One screw holds a power winder under a camera, and the winding torque tries to turn the winder round it. This part stops that. Heights are in mm from the camera's base plane.
- Camera: a hole 2.5 in diameter and 4 deep, 65 from the screw.
- Winder's housing, in ABS: a through hole of 2.37, ending 9.8 below the plane, with a counterbore 3.4 across whose floor is 1.0 below.
- A rubber pad, 0.5 thick with a 3 mm hole, lies on the housing up to the plane.
- Winding torque up to 0.23 N m; knocks when the winder lies in a bag.
- It must find its hole by feel, and can't be allowed to sink in or pull out.
- 100,000 a year.

The working load is only 0.23 / 0.065 = 3.5 N, so knocks and wear decide: a solid pin of 304 stainless, 2.4 mm across, which leaves 0.1 mm of play in the camera's hole.

It stands 3.6 mm above the base plane, short of the hole's bottom. The last 1.5 mm taper to a blunt point, so the pin finds its hole.

Below, 8.3 mm of shank sits in the housing. It is 0.03 mm larger than the bore, and a knurl rolled on it bites into the ABS. A collar 3.2 mm across and 0.5 mm thick lands on the counterbore's floor and sets the height, so the pin can't be pushed in. The collar's top is level with the pad's underside, and the pad's smaller hole covers its edge. Cold heading makes pin, collar and point from wire without waste.

The part in CadQuery (millimetres):

```python
"""Locating pin, upright as in the winder.

Z = 0 is the winder's underside; the camera's base plane is at Z = 34.1.
The knurl on the shank below the collar is not drawn.
"""

import cadquery as cq

HEIGHT = 34
PAD_Z = HEIGHT - 0.4
PIN_D = 2.4
PIN_TOP = 37.7
PIN_FOOT = 24.8


def locating_pin_profile():
    r, collar = PIN_D / 2, PAD_Z - 0.5
    return [(0, PIN_FOOT), (r - 0.2, PIN_FOOT), (r, PIN_FOOT + 0.4), (r, collar), (1.6, collar), (1.6, PAD_Z), (r, PAD_Z),
            (r, PIN_TOP - 1.5), (r - 0.3, PIN_TOP - 0.4), (0.4, PIN_TOP), (0, PIN_TOP)]


profile = locating_pin_profile()

result = cq.Workplane("XZ").polyline(profile).close().revolve(360, (0, 0, 0), (0, 1, 0))
```
